- The first cross plate of an open underwater frame. It holds three rods in their triangle close to the cap that they are screwed into.
- 20 a year, for chlorinated water.
- Datum: the frame's axis, y up.
- Rods: M3 at (0, 31) and (±24, -23).
- Behind the plate, sleeves of 6 mm outside keep it 15 mm off the cap. In front, an M3 nut bears on it at the top rod, and a tray at the lower two.
- A pusher of 42 mm diameter and 14 mm length reaches through the plate at one end of its stroke, 7 mm out behind and 3 mm in front, and moves out forward along the axis.
- A sensor lead of 2 mm runs through at (10, -24).

The plate is pressed between sleeves and nuts, so the rods cannot work loose in the cap. A flat sheet does this. Acrylic stands the water, and a laser cuts 4 mm sheet with all its holes in one go.

A 46 mm window clears the pusher by 2 mm all round. Outside it the disc is 62 mm across, which leaves a ring 8 mm wide. The rods lie at or beyond the disc's edge, so each gets a lobe of 5.5 mm radius, with 3.8 mm of material round its 3.4 mm hole. Acrylic cracks from sharp inner corners, so the lobes run into the disc with 12 mm radii.

The lead's slot is 5 mm wide and opens into the window, so the lead can be laid in from there. It leaves 2.5 mm of rim, the plate's thinnest place.

The model, in CadQuery:

```python
"""Rear plate."""

import math
import cadquery as cq

M3_CLEAR = 3.4
TOP_Z = 31
LOWER_Y = 24
LOWER_Z = -23
RODS = [(0, TOP_Z), (-LOWER_Y, LOWER_Z), (LOWER_Y, LOWER_Z)]
PLATE_T, PLATE_R, LOBE_R = 4, 31, 5.5
WINDOW_D = 46
LEAD_Y = 10
LEAD_Z = -24


def plate_outline():
    """A disc with a lobe for each tie rod."""
    return (
        cq.Sketch()
        .circle(PLATE_R)
        .push(RODS)
        .circle(LOBE_R)
        .reset()
        .clean()
        .vertices()
        .filter(lambda v: abs(math.hypot(v.X, v.Y) - PLATE_R) < 0.01)
        .fillet(12)
        .reset()
    )


plate = (
    cq.Workplane("XY")
    .placeSketch(plate_outline())
    .extrude(PLATE_T)
    .pushPoints(RODS)
    .circle(M3_CLEAR / 2)
    .cutBlind(PLATE_T)
    .pushPoints([(0, 0)])
    .circle(WINDOW_D / 2)
    .cutBlind(PLATE_T)
    # way for the sensor's lead
    .pushPoints([(LEAD_Y / 2, LEAD_Z / 2)])
    .slot2D(math.hypot(LEAD_Y, LEAD_Z) + 5, 5, math.degrees(math.atan2(LEAD_Z, LEAD_Y)))
    .cutBlind(PLATE_T)
)

result = plate
```
